This is the bottom plate of the box arm that carries a positioner's turntable. Origin: the table's axis at the arm's underside, x toward the root, y to the left.

It joins:
- spindle housing, 130 mm across, at the origin, passing through
- pinion housing, 90 mm, at (206, −119), passing through, with a reducer pad below; four M10 threads on a 126 mm circle line up with the pad's
- nose plate at x = −89, and root plate at x = 414, leaning 15 degrees
- side webs with outer faces at y = ±82, the right one ending at x = 80
- a cross web at x = 80, from y = 74 to −297, with a short rib in front of it at y = −208 and a web raking back from its right end at 36 degrees

A motor cable is threaded by hand at (348, −5), under a 112 mm cover with four M6 screws on a 98 mm circle. Two M6 cable clips sit at (130, 57) and (290, 57).

The work bends the arm's root with 2.5 kN m; the roof is 91 mm above, centre to centre. Make 60 a year.

The floor is one flange of a box beam. At the root, 2.5 kN m over 91 mm puts about 28 kN into it. The narrowest place is beside the hand hole, where 128 mm of width is left; at 10 mm thick that is 22 MPa. S235 does this easily and welds well.

The outline is laser-cut with the three large openings. It runs 8 mm outside the side webs, which leaves a ledge for their fillet welds. The housing holes are 0.3 mm over size, so the housings drop in and the plate locates them. The hand hole is 80 mm, and its cover laps it by 16 mm all round.

The M6 holes are tapped through the 10 mm plate. The four M10 holes wait until the reducer's pad is welded on and are then made in line with the pad's, so welding cannot shift one against the other.

CAD program (FreeCAD, mm):

```python
"""Arm floor."""

import math
import FreeCAD as App
import Part
from FreeCAD import Vector


def sin(degrees):
    return math.sin(math.radians(degrees))


def cos(degrees):
    return math.cos(math.radians(degrees))


def tan(degrees):
    return math.tan(math.radians(degrees))


def bolt_circle(count, diameter, first=0, centre=(0, 0)):
    angles = [first + 360 * k / count for k in range(count)]
    return [(centre[0] + diameter / 2 * cos(a), centre[1] + diameter / 2 * sin(a)) for a in angles]


WELD_PLAY = 0.3
SLOPE = 15  # the tilt axis rises toward the table
TABLE_X = 510
AXES_MEET_Z = 1000
HEAD_REACH = 955  # along the tilt axis, from the gear case to the table's axis
ARM_Z = 787
FORWARD = Vector(-cos(SLOPE), 0, sin(SLOPE))
HEAD = Vector(TABLE_X + HEAD_REACH * cos(SLOPE), 0, AXES_MEET_Z - HEAD_REACH * sin(SLOPE))
ARM = Vector(TABLE_X, 0, ARM_Z)  # on the table's axis, at the arm's underside
HUB_TO = 475
ROOT_T = 25
ARM_HALF = 90
FLOOR_T = 10
NOSE_X = -89
BRACKET_Y, BRACKET_FROM, BRACKET_TO, BRACKET_RAKE = -305, 35, 98, 36
ROOT = HEAD + FORWARD * HUB_TO
HAND_HOLE_AT = (348, -5)
HAND_HOLE_D = 80
HATCH_TAPS = [(x, y, 6) for x, y in bolt_circle(4, 98, 45, HAND_HOLE_AT)]
ARM_LEAD_Y = 76
CLIP_REACH = 19
CLIP_TAPS = [(x, ARM_LEAD_Y - CLIP_REACH, 6) for x in (130, 290)]
GEAR_MODULE = 4
GEAR_TEETH = 102
PINION_TEETH = 17
SPINDLE_HOUSING_D = 130
PINION_ANGLE, PINION_DISTANCE = -30, GEAR_MODULE * (GEAR_TEETH + PINION_TEETH) / 2
PINION_AT = (PINION_DISTANCE * cos(PINION_ANGLE), PINION_DISTANCE * sin(PINION_ANGLE))
PINION_HOUSING_D = 90
TABLE_DRIVE_TAPS = [(x, y, 10) for x, y in bolt_circle(4, 126, 0, PINION_AT)]  # in line with the pad's


def root_x(z):
    """Where the root plate's leaning face stands at a height in the arm."""
    face = ROOT + FORWARD * ROOT_T - ARM
    return face.x + (z - face.z) * tan(SLOPE)


def plate(outline, thickness, holes=()):
    """A cut plate: its outline, less round holes (x, y, d)."""
    points = [Vector(x, y, 0) for x, y in outline]
    blank = Part.Face(Part.makePolygon(points + points[:1])).extrude(Vector(0, 0, thickness))
    return blank.cut([Part.makeCylinder(d / 2, thickness + 2, Vector(x, y, -1)) for x, y, d in holes])


def arm_plate(z, thickness, *holes):
    rake_end = BRACKET_TO + (-ARM_HALF - BRACKET_Y) / tan(BRACKET_RAKE)
    outline = [(NOSE_X, ARM_HALF), (NOSE_X, -ARM_HALF), (BRACKET_FROM, BRACKET_Y), (BRACKET_TO, BRACKET_Y), (rake_end, -ARM_HALF), (root_x(z), -ARM_HALF), (root_x(z), ARM_HALF)]
    return plate(outline, thickness, [(0, 0, SPINDLE_HOUSING_D + WELD_PLAY), (*PINION_AT, PINION_HOUSING_D + WELD_PLAY), *holes])


floor = arm_plate(0, FLOOR_T, (*HAND_HOLE_AT, HAND_HOLE_D), *HATCH_TAPS, *CLIP_TAPS, *TABLE_DRIVE_TAPS)

result = floor
Part.show(result)
```
